The last 90 mm of a radio receiver's aerial, a flexible wire 1 mm thick, must stand upright on top of a drone and stay clear of the rotors. Design the mast that guides it: its foot is glued into a socket of 4.1 mm bore and 6 mm depth, the wire arrives from the side just above that socket, and 2.4 GHz signals must pass freely. It flies outdoors in dry weather, carries only the wire, and thirty are needed a year.

A wire this limp needs support along its whole length, and a plain plastic tube gives it. Nylon lets the signal through and bends rather than breaks when knocked.

The tube is stock of 4 mm outside and 2 mm bore, sawn to 104 mm. The outside fits the socket with 0.1 mm for glue, and the bore leaves the 1 mm wire room to be pushed up.

One hole of 1.8 mm is drilled through one wall, 10 mm from the foot. Its lower edge lies 9.1 mm up, so it stays 3.1 mm clear of the socket and its glue. Above it, 90 mm of wire ends about 4 mm below the top and does not stick out. The far wall is left whole, and the wire turns upward against it.

CAD program (build123d, mm):

```python
"""Aerial tube. Drawn lying along x: its top is at x = 0 and its foot at x = 104. The inlet, on the -z side, faces the drone's nose."""

from build123d import *

TUBE_WALL = 1
AERIAL_D = 4
AERIAL_LENGTH = 104
AERIAL_INLET_D, AERIAL_INLET_H = 1.8, 10  # through one wall, from the tube's foot, facing the nose: the receiver's aerial goes in here and up the bore
DOWN = (Align.CENTER, Align.CENTER, Align.MAX)


def make_tube(d, length, wall=TUBE_WALL):
    with BuildPart() as tube:
        with BuildSketch(Plane.YZ):
            Circle(d / 2)
            Circle(d / 2 - wall, mode=Mode.SUBTRACT)
        extrude(amount=length)
    return tube.part


with BuildPart() as tube:
    add(make_tube(AERIAL_D, AERIAL_LENGTH))
    with Locations((AERIAL_LENGTH - AERIAL_INLET_H, 0, 0)):
        Cylinder(AERIAL_INLET_D / 2, AERIAL_D / 2, align=DOWN, mode=Mode.SUBTRACT)

result = tube.part
```
